Handle rod for a hand-operated hydraulic valve, 3,000 a year. It stands upright between a pivoting steel block and a hand knob. Heights are from the block's top face.

- The block has an M10 × 1 thread, 10.5 mm deep and open below. Nothing may come out of its underside, since a fixed lug passes close by.
- A 5 mm thin nut, M10 × 1, lies on the block to lock the rod.
- The knob's foot sits at 107 mm. It has a blind M10 thread 25 mm deep.
- A hand may push sideways with 250 N at 131 mm, in any direction.
- The rod must not work loose, and the fitter needs a way to tighten it.
- It is gripped, knocked and rained on.

Bending sizes this rod. I use 12 mm bright bar in quenched and tempered 42CrMo4, turned and threaded at both ends, then chromed.

The foot is 15 mm long below a square shoulder, with 13 mm of M10 × 1 and a 2 mm relief. Screwed down, the shoulder clamps the nut on the block. That sets the depth, with the tip 0.5 mm short of the thread's lower end, and locks the joint. The clamped shoulder also takes bending off the thread. If it did lift under 250 N, the rounded 8.7 mm relief would see about 490 MPa, which this steel holds.

Two flats, 10 mm across and 6 mm high, take a spanner. They start 11 mm above the block, where the worst direction gives 30 N·m on 135 mm³, or 222 MPa.

The upper shoulder is at 107 mm. Above it are a 3 mm relief and M10 thread, 24 mm in all, so the knob seats on the shoulder before the rod touches bottom.

CAD program (CadQuery, mm):

```python
"""Lever rod, upright. z = 0 is its lower tip, 10 mm below the block's top face."""

import cadquery as cq

ROD_D = 12
ROD_L = 141
ROD_THREAD = 10
ROD_FOOT, FOOT_RELIEF = 15, (8.7, 2)  # the shoulder is drawn down on the nut: it sets the depth and takes the bending
FLATS_AF = 10
FLATS_Z = 21
FLATS_L = 6
ROD_HEAD = 24
ROD_RELIEF = (7.6, 3)


def turned(*outline):
    """A solid of revolution about z, from its (radius, z) corners."""
    return cq.Workplane("XZ").polyline(outline).close().revolve(360, (0, 0, 0), (0, 1, 0))


r, t, neck, shoulder = ROD_D / 2, ROD_THREAD / 2, ROD_RELIEF[0] / 2, ROD_L - ROD_HEAD
root, width = FOOT_RELIEF
rod = turned((0, 0), (t - 0.8, 0), (t, 0.8), (t, ROD_FOOT), (r, ROD_FOOT), (r, shoulder), (neck, shoulder),
             (neck, shoulder + ROD_RELIEF[1]), (t, shoulder + ROD_RELIEF[1]), (t, ROD_L - 1.2), (t - 1.2, ROD_L), (0, ROD_L))

# round thread relief
relief = (
    cq.Workplane("XZ")
    .moveTo(root / 2 + width, ROD_FOOT - width / 2)
    .slot2D(2 * width, width)
    .revolve(360, (0, 0, 0), (0, 1, 0))
)
flats = (
    cq.Workplane("XY")
    .workplane(offset=FLATS_Z)
    .rarray(FLATS_AF + r, 1, 2, 1)
    .rect(r, ROD_D)
    .extrude(FLATS_L)
)

result = rod.cut(relief).cut(flats)
```
